This is the moving, sharp blade of one-hand pruning shears for 18 mm green stems and 1 mm tie wire, used in sap and rain, 400,000 a year. From the pivot (x toward the handle ends, y toward the palm), shut, it slides on a hook whose concave edge runs from (-15, -17) to (-48, -26) at 45 mm radius and whose back lies at about y = -31; it turns on a 7.95 mm shoulder, 2.7 mm long, with a spring washer bearing just beyond, and its tail, in a plastic handle from x = 20 to 137, passes below a spring seat at (33, -12.5) and takes 300 N at x = 102. On a line through the pivot raised 17° from x, a 2.5 mm thick lock bar offers a nose that starts at 10 mm, spans 1 to 4.5 mm above the line and has a top undercut by 12°: it must hold the blade shut, and, drawn back 3.8 mm, stop it after 35° of opening against blows of 1,100 N.

The edge needs hardness and the tail needs toughness, so one blank of C75 spring steel, 2.8 mm thick, is hardened, ground and given a non-stick lacquer. The bore is ground after lacquering to 8 mm, for 0.05 mm of play.

- **Edge:** convex, so that it slices as it closes. The 22° bevel crosses the full thickness and is 6.9 mm wide.
- **Wire:** a rounded notch at the root of the edge shears it against the hook.
- **Lock:** the heel's notch repeats the nose's 12° undercut, so spring force pulls the two together. Between notch and horn a raised rim keeps the bar back while the jaws are open.
- **Opening stop:** a short horn overlaps the drawn-back nose by about 1.9 mm. Its root has a 1.5 mm radius because it takes the blow.
- **Tang:** it reaches x = 98. Under the squeeze it sees about 730 MPa at its weakest section, just ahead of the spring seat at about x = 26, where it is 8.2 mm high. Its bent outline keys the handle.

The model, in OpenSCAD:

```openscad
// Cutting blade.

$fn = 96;

ARC_STEPS = 24;  // facets in each rounded corner
EPS = 0.01;

OPEN = 35;

function turned(p, angle) = [
    p[0] * cos(angle) - p[1] * sin(angle),
    p[0] * sin(angle) + p[1] * cos(angle)
];

LOCK_ANGLE = 17;
TRAVEL = 3.8;
NOSE_X = 10;
NOSE_LOW = 1;
NOSE_Y = 4;
NOSE_UNDERCUT = 12;
HEEL_X = 12.3;
HORN_X = 15.7;
HORN_R = 1.5;

// A point on the undercut top of the bar's nose.
function flank(x) = [x, NOSE_Y + (HEEL_X - x) * tan(NOSE_UNDERCUT)];

SPRING_LOW = -12.5;
BLADE_T = 2.8;
BEVEL = 22;
BLADE_EDGE = [[-49.1, -27.9, 0.5], [-29.5, -30.3, 42], [-5.7, -15, 0.6]];  // sharp back to the hook's throat
BLADE = [
    each BLADE_EDGE, [-7.8, -11.8, 1.8], [-4.2, -9.6, 1.8], [-0.5, -15.8, 3],  // wire notch
    [6.5, -16.8, 50], [16.5, -17.5, 10],
    [41, -25, 6], [48, -21.5, 6], [75, -19.6, 50], [98, -20.8, 2], [98, -15.8, 2],
    [66, SPRING_LOW, 50], [27, SPRING_LOW, 4], [21.8, -7, 2],  // tang
    [16.3, -6.8, 2], [15.8, -3.5, 2],
    for (p = [[HEEL_X, NOSE_LOW - 1], [NOSE_X - 0.8, NOSE_LOW - 1], flank(NOSE_X - 0.8), flank(HEEL_X)])
        [each turned(p, LOCK_ANGLE), 0.5],  // lock notch
    [each turned([HEEL_X + 0.4, NOSE_Y], LOCK_ANGLE + OPEN / 2), 10],  // rim that bars the lock while open
    for (c = [[HEEL_X + 0.3, HORN_R], [HORN_X, 0.6]])
        [each turned([c[0], flank(c[0] - TRAVEL)[1]], LOCK_ANGLE + OPEN), c[1]],  // stop horn
    [5.8, 16, 0.6], [-11.5, 10.1, 50], [-31, -8.8, 100], [-43, -21.6, 8], [-48.6, -22.9, 1.5], [-49.8, -25.9, 2]
];
BORE = 8;

function xy(c) = [c[0], c[1]];
function unit(v) = v / norm(v);

// Points of the arc that rounds a corner [x, y, radius], drawn inset towards its centre.
function corner_arc(before, corner, after, inset = 0) =
    let (
        p = xy(corner),
        r = corner[2],
        back = unit(xy(before) - p),
        ahead = unit(xy(after) - p),
        half = acos(back * ahead) / 2,
        centre = p + unit(back + ahead) * r / sin(half),
        spoke = (p + back * r / tan(half) - centre) * (r - inset) / r,
        sweep = sign(cross(ahead, back)) * (180 - 2 * half)
    )
    [for (i = [0 : ARC_STEPS]) centre + turned(spoke, sweep * i / ARC_STEPS)];

module outline(corners) {
    n = len(corners);
    polygon([
        for (i = [0 : n - 1])
            each corner_arc(corners[(i + n - 1) % n], corners[i], corners[(i + 1) % n])
    ]);
}

// The line of the cutting edge, run on past its ends and inset into the metal on its left.
function edge_line(corners, inset) =
    let (
        first = xy(corners[0]),
        corner = xy(corners[1]),
        last = xy(corners[2]),
        along = unit(corner - first),
        ahead = unit(last - corner)
    )
    [
        first - along + inset * turned(along, 90),
        each corner_arc(corners[0], corners[1], corners[2], inset),
        last + ahead + inset * turned(ahead, 90)
    ];

// What the wheel takes off along a cutting edge at z = 0, with the metal to its left.
module bevel(corners, angle, height) {
    // square to the edge: x towards the metal, y along z
    profile = [
        [-EPS / tan(angle), EPS],
        [abs(height) / tan(angle), height],
        [-0.5, height],
        [-0.5, EPS]
    ];
    n = ARC_STEPS + 3;  // points along the edge
    polyhedron(
        points = [
            for (q = profile)
                for (p = edge_line(corners, q[0])) [p[0], p[1], q[1]]
        ],
        faces = [
            [3 * n, 2 * n, n, 0],
            [n - 1, 2 * n - 1, 3 * n - 1, 4 * n - 1],
            for (j = [0 : 3])
                let (a = j * n, b = (j + 1) % 4 * n)
                    for (i = [0 : n - 2]) [a + i, b + i, b + i + 1, a + i + 1]
        ]
    );
}

module cutting_blade() {
    difference() {
        translate([0, 0, -BLADE_T])
            linear_extrude(BLADE_T)
                difference() {
                    outline(BLADE);
                    circle(d = BORE);
                }
        bevel(BLADE_EDGE, BEVEL, -BLADE_T - 0.2);
    }
}

cutting_blade();
```
